- Closes the upper front of a driverless delivery vehicle. A lit display shines through it, and it comes off for access to the electronics behind.
- Heights are above the road, widths from the centre line.
- It lies on the front edges of two side skins, which begin 380 mm out on each side. Seen from the side they lean back 1.5° up to a height of 1,046, then curve back on a 370 mm radius.
- Bosses for 4.2 mm tapping screws: 390 out on each side, at 720, 980 and 1,220.
- The roof begins at 1,277 and the nose ends at 660. The roof's edge bows 11 mm out in the middle, square to the skin, and the panel continues that line. Up to 674 a front fender stands on each side, from 401 out.
- Two cameras with 13.9 mm bodies look through it: at the middle, 1,221 high, and 45 to the right, 1,201 high.
- The display is 660 × 330, centred 935 high, about 11 mm behind the side skins' line at its nearest, the top edge.
- Sun, frost, rain, stone chips. 120 a year; no large injection moulds.

The panel must pass light, survive stones and follow a double curve. Tinted polycarbonate does all three, and at 120 a year a sheet vacuum-formed over a single-sided tool, with a 3 mm wall, is enough. The shape has no undercut: it leans 1.5°, then curves back with the roof.

It is 800 mm wide, so it laps 20 mm over each side skin and hides the joint. It runs from 662 to 1,275 mm, which leaves 2 mm to nose and roof.

The six screw holes are 8 mm for 4.2 mm screws. That leaves 1.9 mm each way, or 3.8 mm over the 780 mm between the rows. A dark panel in full sun reaches about 80 °C, 60 K above the workshop, and grows 3.1 mm between the rows. Holes of 6 mm would leave 1.8 mm, enough for about 35 K; the panel would lack up to 1.3 mm, and could buckle or crack at its screws. Washers of 15 mm keep the screws' 8 mm heads from slipping through. The panel is fitted with the screws in the middle of their holes, and they are tightened only lightly, so that it can slide under them. Its lower corners also grow 1.6 mm toward the fenders, and at full width would have only 1 mm. So the side edges are cut back by 2 mm below a height of 680, which leaves 3 mm in the workshop and 1.4 mm in the sun. The cut ends in a 4 mm radius, because polycarbonate cracks from sharp inner corners. Two 14 mm holes take the cameras. All eight are drilled in a jig after forming, square to the curved skin. The panel weighs about 1.8 kg, so one person lifts it off.

CAD program (OpenSCAD, mm):

```openscad
// Front panel. Dark-tinted; the display shines through it, and it comes off for the front bay.

$fn = 96;

WALL = 3;
BOND = 0.2;
ROOF_Z = 1455;
ROOF_R = 7500;
ROOF_ANGLE = 6.7;
CORNER_R = 370;
END_LEAN = 1.5;
BAND_Y = 400;
BAND_CROWN = 11;
BAND_LAP = 20;
BAND_Z = [662, 1276];  // foot of the front and rear panels, and their seam with the roof

ROOF_CENTRE = [0, ROOF_Z - ROOF_R];
CORNER_CENTRE = polar(ROOF_R - CORNER_R, 90 - ROOF_ANGLE, ROOF_CENTRE);
CROWN_R = ROOF_R + BAND_CROWN;  // the roof is part of a sphere

BUTTON_HOLE = 14;
PANEL_CAMERAS = [[0, 1214], [-45, 1195]];  // y, z
PANEL_SCREWS = [for (s = [1, -1], z = [720, 980, 1220]) [s * (BAND_Y - BAND_LAP / 2), z]];
PANEL_HOLE = 8;  // leaves 3.8 mm for growth, of which full sun takes 3.1; 15 mm washers go under the screws' heads
EDGE_CUT = [2, 680, 4];  // depth, top and corner radius of the cut in each side edge, where the panel grows toward the fenders

function polar(r, angle, centre = [0, 0]) = centre + r * [cos(angle), sin(angle)];

// x of the leaning end at height z
function end_x(z) =
    let (p = polar(CORNER_R, END_LEAN, CORNER_CENTRE))
    p[0] + (p[1] - z) * tan(END_LEAN);

// How far the band's underside lies outside the contour at y
function crown(y) = BAND_CROWN - CROWN_R + sqrt(CROWN_R * CROWN_R - y * y);

// The band's crowned section, with x measured from the corner's centre
module band_section(outset, half_width = BAND_Y + 20, steps = 30) {
    r = CROWN_R + outset;
    a = asin(half_width / r);
    back = CORNER_R - 200;
    polygon(concat(
        [for (i = [0 : steps])
            polar(r, -a + 2 * a * i / steps, [CORNER_R + BAND_CROWN - CROWN_R, 0])],
        [[back, half_width], [back, -half_width]]
    ));
}

// The front of the black band as a solid, outset from the side skins' face:
// the leaning end and the lower part of the rounded corner above it
module band_body(outset) {
    translate([CORNER_CENTRE[0], 0, CORNER_CENTRE[1]])
        rotate([0, -END_LEAN, 0])
            hull() {
                rotate([90, 0, 0])
                    rotate_extrude(angle = 45, $fn = 360)
                        band_section(outset);
                translate([0, 0, -450])
                    linear_extrude(1)
                        band_section(outset);
            }
}

// The upright part of the band at the front, before its holes
module band_panel() {
    difference() {
        intersection() {
            band_body(BOND + WALL);
            translate([1100, -BAND_Y, BAND_Z[0]])
                cube([200, 2 * BAND_Y, BAND_Z[1] - 1 - BAND_Z[0]]);
        }
        band_body(BOND);
    }
}

// A place on the front of the black band, where the contour is z high
module on_band(y, z, outset = BOND + WALL) {
    angle = max(z > CORNER_CENTRE[1] ? asin((z - CORNER_CENTRE[1]) / CORNER_R) : 0, END_LEAN);
    x = angle > END_LEAN ? polar(CORNER_R, angle, CORNER_CENTRE)[0] : end_x(z);
    translate([x, y, z] + (crown(y) + outset) * [cos(angle), 0, sin(angle)])
        rotate([0, 90 - angle, 0])
            rotate([-atan(y / CROWN_R), 0, 0])
                children();
}

// Holes square to the skin at the given places
module pierce(d, places, depth = 8) {
    for (p = places)
        on_band(p[0], p[1])
            translate([0, 0, -depth])
                cylinder(d = d, h = depth + 2);
}

// The cut in the side edge at +y
module edge_cut() {
    r = EDGE_CUT[2];
    translate([1000, 0, 0])
        rotate([90, 0, 90])
            linear_extrude(300)
                translate([BAND_Y - EDGE_CUT[0], BAND_Z[0] - 10])
                    offset(r = r) offset(delta = -r)
                        square([EDGE_CUT[0] + 10, EDGE_CUT[1] - BAND_Z[0] + 10]);
}

difference() {
    band_panel();
    pierce(PANEL_HOLE, PANEL_SCREWS);
    pierce(BUTTON_HOLE, PANEL_CAMERAS);
    edge_cut();
    mirror([0, 1, 0]) edge_cut();
}
```
